The cast body of an air regulator has open cored faces at front and back. We want one trim cover that fits both, hides the cores and shows that air flows from left to right. That makes 16,000 a year.

Take the port axis and the body's middle as datum. The cover goes between the body's top and bottom plates, 52.7 mm apart at its inner edge. It fits over cheeks 48.8 mm across, whose front edges stand 32.5 mm out. Each cheek has notches 0.7 mm deep, from 25 to 27.3 mm out and from 19.7 mm above and below the axis to the plates. A round gauge boss, 20.5 mm across, comes through the middle and ends 34.5 mm out. On one side a clamp strip starts 26.9 mm from the middle.

It carries no pressure, only handling and the odd knock, in oily surroundings up to 80 °C. It should push on without tools.

One moulding has to serve both faces, so it is symmetrical above and below the port axis. Turned over for the back, its chevron still points downstream. The chevron is sunk 0.7 mm into the 2 mm front wall, which leaves 1.3 mm behind it.

ABS suits a snap-on trim part with no pressure on it, and it is moulded in its final colour. The side walls are 1.5 mm thick. Top and bottom are left open, since the body's plates close them.

Four barbs, each 6 mm long, sit at the corners on the inner edge. They reach about 0.5 mm behind the cheeks, so each side wall spreads only that much as the cover goes on. Their sloped leading faces do the spreading, and two slides in the mould form the undercuts.

The 22 mm hole leaves about 0.8 mm round the gauge boss. At 52.4 mm wide, the cover clears the clamp strip by 0.7 mm once it is on. It needs that gap for pushing on beside the strip: the side wall has to spread about 0.5 mm at the barbs, which takes its edge out by about 0.6 mm. Walls 1.8 mm thick would leave only 0.4 mm, and the cover would jam. At 1.5 mm the edge has 0.1 mm to spare, and the barbs keep their hold. So the covers push on without tools with the strip in place, and the strip stays on when a cover is changed. A gauge in the boss has to come out first, though, so before that shut off the air and vent both regulator and lubricator.

The model, in build123d:

```python
"""Regulator cover."""

from functools import cache
from math import radians, tan
from build123d import *

WALL_X, NOTCH_Y, FRONT = 26.5, 25, 34.5  # end wall, corner notch, face of the blue cover
BARB_Z = 20  # the covers' barbs start here
UP = (0, 0, 1)
CUT = Mode.SUBTRACT


def facing(at, way):
    """A plane that looks along a way; its x is the product's x, or level and toward y where the way has a share of x."""
    return Plane(at, x_dir=(-way[1] / way[0], 1, 0) if way[0] else (1, 0, 0), z_dir=way)


def turned(profile, mode=Mode.ADD, at=(0, 0, 0), way=UP):
    """Revolves a profile of (radius, height)."""
    axis = facing(at, way)
    with BuildSketch(Plane(at, x_dir=axis.x_dir, z_dir=-axis.y_dir)) as section:
        Polygon(*profile, align=None)
    return revolve(section.sketch, Axis(at, way), mode=mode)


def solid(profile):
    """A profile closed along its axis."""
    return [(0, profile[0][1]), *profile, (0, profile[-1][1])]


def peg(at, way, d, length, draft=1, mode=Mode.ADD):
    """A round boss or core that narrows along its way."""
    return turned(solid([(d / 2, 0), (d / 2 - length * tan(radians(draft)), length)]), mode, at, way)


def pad(at, way, w, h, length, draft=1, mode=Mode.ADD, r=0):
    """A rectangular boss or pocket that narrows along its way."""
    with BuildSketch(facing(at, way)) as outline:
        RectangleRounded(w, h, r) if r else Rectangle(w, h)
    return extrude(outline.sketch, length, taper=draft, mode=mode)


def prism(plane, corners, length, mode=Mode.ADD, both=False, draft=0):
    with BuildSketch(plane) as outline:
        Polygon(*corners, align=None)
    return extrude(outline.sketch, length, dir=plane.z_dir, both=both, taper=draft, mode=mode)


@cache
def make_lubricator_cover():
    h, edge = 26.2, -NOTCH_Y - 0.2
    with BuildPart() as cover:
        pad((0, edge, 0), (0, -1, 0), 2 * WALL_X - 0.6, 2 * h, FRONT + edge)  # leaves the side walls room to spread beside the clamp strip
        chamfer(cover.faces().sort_by(Axis.Y)[0].edges().filter_by(Axis.Z), 0.9)
        pad((0, edge, 0), (0, -1, 0), 49.4, 60, FRONT + edge - 2, mode=CUT)
        for sx in (-1, 1):
            barb = [(sx * x, edge - y) for x, y in [(25, 0), (24.6, 0), (23.9, 1.4), (23.9, 2), (25, 2)]]
            for z in (BARB_Z, 0.2 - h):
                prism(Plane.XY.offset(z), barb, h - 0.2 - BARB_Z)
        chevron = [(-6, 27), (0.4, 27), (24.8, 0), (0.4, -27), (-6, -27), (18.4, 0)]
        prism(Plane.XZ.offset(FRONT - 0.7), chevron, 1, CUT)
    return cover.part


with BuildPart() as cover:
    add(make_lubricator_cover())
    peg((0, 3 - FRONT, 0), (0, -1, 0), 22.2, 4, 2, CUT)

result = cover.part
```
